- Job: the painted upper body of an egg-shaped indoor delivery robot; 500 a year.
- Datum: floor, centre of body; z up, face toward −y, cargo door on −x.
- Styled surface, given: 660 × 725 mm at the waist (z 242), crown at z 750.
- Below: a 2 mm waist band, its outer face 3 mm under the skin and its top edge at z 259.5. It belongs to the lower body and enters from below. The visible joint is at z 254.5.
- Five upright ties end at z 408, 12 mm inside the skin, at about (291, 24), (±197, 304) and (±215, −242). They draw this part down.
- Face frame: 390 × 293 mm, leaning back 28°; from (0, −280, 509) it reaches 166 up the slope and 127 down.
- Rear hatch: 190 × 130 mm flat, centred at (0, 313, 587), leaning 13.5°; M4 screws at ±70, ±57.5 mm.
- Door opening: y −209 to 212, up to z 596.
- Left flipper: two M5 screws, one above the other, 36 mm apart at y −48, z 335, each holding a 16 mm round anchor against the skin; a knock from front or rear gives 3 N m.

A doubly curved skin with bosses, a face ledge and a rebated rim, 500 times a year, suits injection moulding in an aluminium tool. ABS takes paint and melted-in inserts.

The wall is 4.2 mm. A knock of 3 N m turns the flipper about a nearly upright line, so the 36 mm between its screws is no lever. Each anchor tips on its edge, 8 mm from its screw, and pulls it with 3000 / 2 / 8 = 190 N. Half of an anchor's 1.5 N m goes into the wall on either side: even a strip no wider than the anchor bends at 750 / (16 × 4.2² / 6) = 16 MPa, where ABS yields near 40.

The tool opens upright. The walls of the face opening and the hatch window run along y with draft, so one slide forms each. The face opening has a ledge 2 mm under the skin for the frame.

Five cored 9 mm bosses end at z 408, with 5 mm bores for M4 inserts. Thin ribs tie them to the wall, so no thick lump stands behind the painted face.

The rim's rebate clears the band by 1.4 to 1.7 mm and is widest at its mouth, so the band finds its way in blind. The price is a thin outer lip there. Flipper and hatch holes are drilled afterwards, square to the local surface.

The model, in CadQuery:

```python
"""Upper shell."""

from math import comb, copysign, cos, hypot, pi, radians, sin, tan
import cadquery as cq

HEIGHT, WAIST_Z, BELLY_Z = 750, 242, 50
WALL, BAND_PLAY = 4.2, 1.5
FULLNESS = 2.8  # of every level section: 2 would be an ellipse
WAIST = (330, -347, 378)  # half width, front, back
DOME = [(WAIST_Z, *WAIST), (389, *WAIST), (484, 259, -270, 331), (648, 257, -238, 328), (718, 248, -153, 318),
        (749, 138, -27, 263), (HEIGHT, 8, 100, 116)]
BOWL = [(WAIST_Z, *WAIST), (156, *WAIST), (87, 309, -319, 367), (53, 278, -271, 323), (BELLY_Z, 193, -215, 243)]
BAND_H = 25
BAND_SUNK = 3
BAND_LAP = 5
RIM_UP = WAIST_Z + BAND_H / 2
DOOR_TOP = [(-209, WAIST_Z), (-201, 325), (-178, 410), (-142, 500), (-119, 540), (-90, 565), (-45, 579), (20, 587), (90, 593),
            (150, 596), (183, 586), (198, 555), (204, 480), (208, 360), (212, WAIST_Z)]
DOOR_BOTTOM = [DOOR_TOP[-1], (203, 203), (172, 168), (110, 149), (30, 144), (-50, 144), (-120, 148), (-165, 158), (-194, 183),
               (-206, 215), DOOR_TOP[0]]
FACE_LEAN = 28
FACE = cq.Plane((0, -280, 509), (1, 0, 0), (0, -cos(radians(FACE_LEAN)), sin(radians(FACE_LEAN))))
FACE_HALF, FACE_UP, FACE_DOWN, FACE_FULLNESS = 195, 166, 127, (2.5, 3.2)
LEDGE_W = 6
LEDGE_DEPTH = 2
ANCHOR_PITCH = 36
ANCHOR_AT = (-48, 335)
HATCH_LEAN = 13.5  # the flat for the service hatch on the back
HATCH = cq.Plane((0, 313, 587), (-1, 0, 0), (0, cos(radians(HATCH_LEAN)), sin(radians(HATCH_LEAN))))
HATCH_W = 190
HATCH_H = 130
HATCH_LAP = 15
HATCH_SCREWS = [(x * 70, y * 57.5) for x in (-1, 1) for y in (-1, 1)]
HATCH_WINDOW_R = 12
BOSS_D, BOSS_INSET, BOSS_Z, INSERT_D, INSERT_L = 9, 12, 408, 5, 8
BOSS_BEARINGS = (-132, -48, 0, 52, 128)  # round the body, from +x


def bezier(rows, t):
    n = len(rows) - 1
    return [sum(comb(n, k) * t**k * (1 - t) ** (n - k) * row[i] for k, row in enumerate(rows)) for i in range(4)]


def level(rows, t, depth):
    """(z, half width, front, back) of the surface that lies depth under the skin."""
    z, *edges = bezier(rows, t)
    dz, *slopes = bezier([[b - a for a, b in zip(p, q)] for p, q in zip(rows, rows[1:])], t)
    normals = [(abs(dz) / hypot(dz, s), abs(s) / hypot(dz, s)) for s in slopes]
    sink = sum(up for _, up in normals) / 3
    return (z - copysign(sink, dz) * depth,
            *(e - way * depth * (1 - sink * up) / out for e, way, (out, up) in zip(edges, (1, -1, 1), normals)))


def rim_point(row, bearing):
    z, half, front, back = row
    c, s = cos(radians(bearing)), sin(radians(bearing))
    r = (abs(c) ** FULLNESS + abs(s) ** FULLNESS) ** (-1 / FULLNESS)
    return cq.Vector(half * r * c, (front + back) / 2 + (back - front) / 2 * r * s, z)


def loop(points):
    """A closed smooth curve."""
    points = list(points)
    edge = cq.Edge.makeSpline(points, periodic=True, parameters=list(range(len(points) + 1)))
    return cq.Wire.assembleEdges([edge])


def section(row):
    return loop([rim_point(row, 45 + k * 7.5) for k in range(48)])


def waist_row(inset, z):
    return z, *level(DOME, 0, inset)[1:]


def egg(depth=0):
    """The body as one solid, depth under its skin."""
    rows = [level(BOWL, k / 10, depth) for k in range(10, 0, -1)] + [level(DOME, k / 24, depth) for k in range(25)]
    return cq.Workplane(obj=cq.Solid.makeLoft([section(row) for row in rows]))


LEVELS = {
    depth: [level(BOWL, k / 100, depth) for k in range(100, 0, -1)] + [level(DOME, k / 240, depth) for k in range(241)]
    for depth in (0, LEDGE_DEPTH, BOSS_INSET)
}


def row_at(z, depth):
    rows = LEVELS[depth]
    k = next((k for k in range(1, len(rows) - 1) if rows[k][0] > z), len(rows) - 1)
    share = (z - rows[k - 1][0]) / (rows[k][0] - rows[k - 1][0])
    return [a + (b - a) * share for a, b in zip(rows[k - 1], rows[k])]


def swell(point, depth=0):
    """Under 1 inside the egg, over 1 outside."""
    x, y, z = point.toTuple()
    _, half, front, back = row_at(z, depth)
    return abs(x / half) ** FULLNESS + abs((2 * y - front - back) / (back - front)) ** FULLNESS


def reach(start, way, depth, inner=-130, outer=60):
    """The point of a line that lies depth under the skin; way looks out."""
    for _ in range(22):
        mid = (inner + outer) / 2
        inner, outer = (mid, outer) if swell(start + way * mid, depth) < 1 else (inner, mid)
    return start + way * inner


def skin_normal(point):
    steps = [cq.Vector(2, 0, 0), cq.Vector(0, 2, 0), cq.Vector(0, 0, 2)]
    return cq.Vector(*[swell(point + step) - swell(point - step) for step in steps]).normalized()


def slab(z0, z1):
    return cq.Workplane("XY", origin=(0, 0, z0)).box(1000, 1000, z1 - z0, centered=(True, True, False))


def drafted(wires):
    return cq.Solid.makeLoft(list(wires), True)


def cone(foot, d, height, draft=1):
    """A pin or boss that stands on the foot, and narrows upward by the draft."""
    return cq.Solid.makeCone(d / 2, d / 2 - height * tan(radians(draft)), height, foot, cq.Vector(0, 0, 1))


def face_outline(inset, count=48):
    """Points (across, up) round the face, from the middle of the chin."""
    points = []
    for k in range(count):
        c, s = sin(2 * pi * k / count), -cos(2 * pi * k / count)
        n, high = (FACE_FULLNESS[0], FACE_UP) if s > 0 else (FACE_FULLNESS[1], FACE_DOWN)
        r = (abs(c) ** n + abs(s) ** n) ** (-1 / n)
        points.append(((FACE_HALF - inset * 0.9) * r * c, (high - inset) * r * s))
    return points


def face_point(u, v, depth):
    return reach(FACE.toWorldCoords((u, v, 0)), FACE.zDir, depth)


def ruled(loops):
    """A solid of ruled faces from loop to loop, with flat lids on its first and last loop."""
    faces = [cq.Face.makeRuledSurface(a.Edges()[0], b.Edges()[0]) for a, b in zip(loops, loops[1:])]
    lids = [cq.Face.makeFromWires(loops[0]), cq.Face.makeFromWires(loops[-1])]
    return cq.Solid.makeSolid(cq.Shell.makeShell(faces + lids)).fix()


def face_plug():
    """The shell's opening for the face, with the ledge that the bezel lies on. Its walls run along y, with draft."""
    ways = [cq.Vector(u, 0, v).normalized() * tan(radians(1)) - cq.Vector(0, 1, 0) for u, v in face_outline(0)]
    rim = list(zip((face_point(u, v, 0) for u, v in face_outline(-0.1)), ways))
    ledge = list(zip((face_point(u, v, LEDGE_DEPTH) for u, v in face_outline(LEDGE_W - 0.2)), ways))
    return ruled([loop(p + w * (p.y + 440) for p, w in rim), loop(reach(p, w, LEDGE_DEPTH, -10, 10) for p, w in rim),
                  loop(p for p, _ in ledge), loop(p + w * (p.y + 150) for p, w in ledge)])


def hatch_flat(depth):
    """All that lies behind the flat of the hatch."""
    return cq.Workplane(HATCH).workplane(offset=-depth).rect(500, 500).extrude(200)


def hatch_plug():
    """The window behind the hatch. Its walls run along y, with draft."""
    w, h = HATCH_W - 2 * HATCH_LAP, (HATCH_H - 2 * HATCH_LAP) * cos(radians(HATCH_LEAN))
    outlines = [
        cq.Sketch().rect(w + y / 30, h + y / 30).vertices().fillet(HATCH_WINDOW_R).moved(cq.Location(cq.Vector(0, 0, y)))
        for y in (-30, 150)
    ]
    return cq.Workplane(cq.Plane(HATCH.origin, HATCH.xDir, (0, 1, 0))).placeSketch(*outlines).loft(ruled=True)


def door_outline(inset, x):
    edges = []
    for points, way in ((DOOR_TOP, 1), (DOOR_BOTTOM, -1)):
        curve = cq.Edge.makeSpline([cq.Vector(x, y, z) for y, z in points],
                                   tangents=[cq.Vector(0, 0.03 * way, way), cq.Vector(0, 0.03 * way, -way)], scale=False)
        spots = [k / 40 for k in range(41)]
        moved = [curve.positionAt(s) + curve.tangentAt(s).cross(cq.Vector(1, 0, 0)) * inset for s in spots]
        moved[0].z = moved[-1].z = WAIST_Z
        edges.append(cq.Edge.makeSpline(moved, tangents=[curve.tangentAt(0), curve.tangentAt(1)], scale=False))
    return cq.Wire.assembleEdges(edges)


def door_prism():
    """The door's outline drawn through the flank, narrowing inward by the draft."""
    return drafted([door_outline(-0.8, -350), door_outline(1.6, -200)])


def band_seat():
    """The rebate in the shell's rim, which leads the band in with play all round."""
    lip = WAIST_Z + BAND_H / 2 + BAND_LAP + BAND_PLAY
    mouth, floor = BAND_PLAY + 0.4, BAND_PLAY - 0.2
    return drafted([section(waist_row(BAND_SUNK - mouth, WAIST_Z + 10)), section(waist_row(BAND_SUNK - floor, lip))])


def boss_point(bearing):
    return rim_point(row_at(BOSS_Z, BOSS_INSET), bearing)


def anchor_holes():
    """The holes for the flipper's two anchors, square to the skin."""
    y, z = ANCHOR_AT
    point = reach(cq.Vector(WAIST[0], y, z), cq.Vector(1, 0, 0), 0)
    normal = skin_normal(point)
    up = (cq.Vector(0, 0, 1) - normal * normal.z).normalized()
    holes = []
    for way in (-1, 1):
        at = reach(point + up * (way * ANCHOR_PITCH / 2), normal, 0)
        out = skin_normal(at)
        holes.append(cq.Solid.makeCylinder(2.75, 12, at - out * 8, out))
    return holes


def insert_boss(foot, length):
    """A tube for a threaded insert, cored until it meets the wall."""
    up = cq.Vector(0, 0, 1)
    return (
        cq.Workplane(obj=cone(foot, BOSS_D, length, -0.6))
        .cut(cq.Solid.makeCylinder(INSERT_D / 2, INSERT_L + 1, foot - up, up))
        .cut(cone(foot + up * INSERT_L, INSERT_D, length, 0.6))
    )


def upper_room():
    """The hollow of the upper shell, which its bosses stand in."""
    room = egg(WALL).cut(hatch_flat(WALL)).cut(slab(0, WAIST_Z))
    for bearing in BOSS_BEARINGS:
        foot = boss_point(bearing)
        out = (boss_point(bearing + 1) - boss_point(bearing - 1)).cross(cq.Vector(0, 0, 1)).normalized()
        tie = (
            cq.Workplane(cq.Plane(foot + out * 8, out, (0, 0, 1)))
            .workplane(offset=1)
            .rect(9, 1.6)
            .workplane(offset=29)
            .rect(9.6, 2.2)
            .loft(ruled=True)
        )
        room = room.cut(insert_boss(foot, 110).union(tie))
    return room.union(cq.Workplane(obj=band_seat()))


def make_upper_shell():
    shell = egg().cut(hatch_flat(0)).cut(slab(0, RIM_UP))
    shell = shell.cut(upper_room())
    shell = shell.cut(door_prism()).cut(face_plug()).cut(hatch_plug())
    for hole in anchor_holes():
        shell = shell.cut(hole)
    screws = cq.Workplane(HATCH).workplane(offset=-6).pushPoints(HATCH_SCREWS).circle(INSERT_D / 2).extrude(8)
    return shell.cut(screws)


result = make_upper_shell()
```
